A glue syringe must find the same centre each time it is dropped into its holder, and this seat locates its nose. Measured from the syringe's axis and the barrel's shoulder, the Luer collar is nominally 10 mm across with its rim 9 mm down, the needle's hub of 7.8 mm must pass through from above, the needle's tip is 30 mm down and works close to raised edges, and the holder's flat face stands 16 mm behind the axis with two M3 screws 14 mm apart, 6.5 mm down. An operator may press the syringe in with 50 N; 400 seats a year are needed.

A plain bore would need play for collars that vary in diameter, and the needle would move by that play. A 60° cone centres any collar by its rim. Its mouth is 18 mm wide, and the 8.5 mm bore below it passes the needle's hub.

The seat is milled from 6061-T6 plate, 22 mm wide and 9 mm high. It starts 2 mm under the barrel's shoulder and leaves 19 mm of needle free below. A 4 mm bevel slims the underside to 14 mm across, so it comes closer to raised edges of the work.

The bevel leaves out the back edge, because the full 9 mm height there resists tipping. Pressing with 50 N at 16 mm, against screws 4.5 mm above the lower edge, pulls 178 N, or 89 N on each M3.

The part in FreeCAD (millimetres):

```python
"""Nose seat. The origin is on the syringe's axis at the seat's underside, 11 mm below the barrel's shoulder; z points up, and the flat back faces +y."""

import math
import FreeCAD as App
import Part
from FreeCAD import Vector

LUER_D = 10
LUER_L = 9
HOLDER_REACH = 16
SEAT_W, SEAT_LOW, SEAT_H, SEAT_BEVEL = 22, -11, 9, 4
SEAT_BORE, SEAT_CONE = 8.5, 60  # the rim of the Luer collar centres in the cone
SEAT_MOUTH = LUER_D + 2 * (SEAT_LOW + SEAT_H + LUER_L) * math.tan(math.radians(SEAT_CONE / 2))
SEAT_HOLES = 14
FRONT = Vector(0, -1, 0)
SIDES = (-1, 1)


def collar(width, height, pitch):
    """A round block about the syringe's axis, with a flat back that is screwed to the holder plate."""
    r = width / 2
    left, right = Vector(-r, 0, 0), Vector(r, 0, 0)
    back_left, back_right = Vector(-r, HOLDER_REACH, 0), Vector(r, HOLDER_REACH, 0)
    outline = Part.Wire([
        Part.Arc(left, Vector(0, -r, 0), right).toShape(),
        Part.LineSegment(right, back_right).toShape(),
        Part.LineSegment(back_right, back_left).toShape(),
        Part.LineSegment(back_left, left).toShape(),
    ])
    piece = Part.Face(outline).extrude(Vector(0, 0, height))
    for side in SIDES:
        piece = piece.cut(Part.makeCylinder(3 / 2, 7.5, Vector(side * pitch / 2, HOLDER_REACH, height / 2), FRONT))
    return piece


seat = collar(SEAT_W, SEAT_H, SEAT_HOLES)

# bevel the underside all round, except along the flat back
bevelled = [e for e in seat.Edges
            if abs(e.CenterOfMass.z) < 0.01 and e.CenterOfMass.y < HOLDER_REACH - 0.01]
seat = seat.makeChamfer(SEAT_BEVEL, bevelled)

cone_depth = SEAT_MOUTH / 2 / math.tan(math.radians(SEAT_CONE / 2))
seat = seat.cut(Part.makeCylinder(SEAT_BORE / 2, SEAT_H + 2, Vector(0, 0, -1)))
seat = seat.cut(Part.makeCone(SEAT_MOUTH / 2, 0, cone_depth, Vector(0, 0, SEAT_H), Vector(0, 0, -1)))

result = seat
Part.show(result)
```
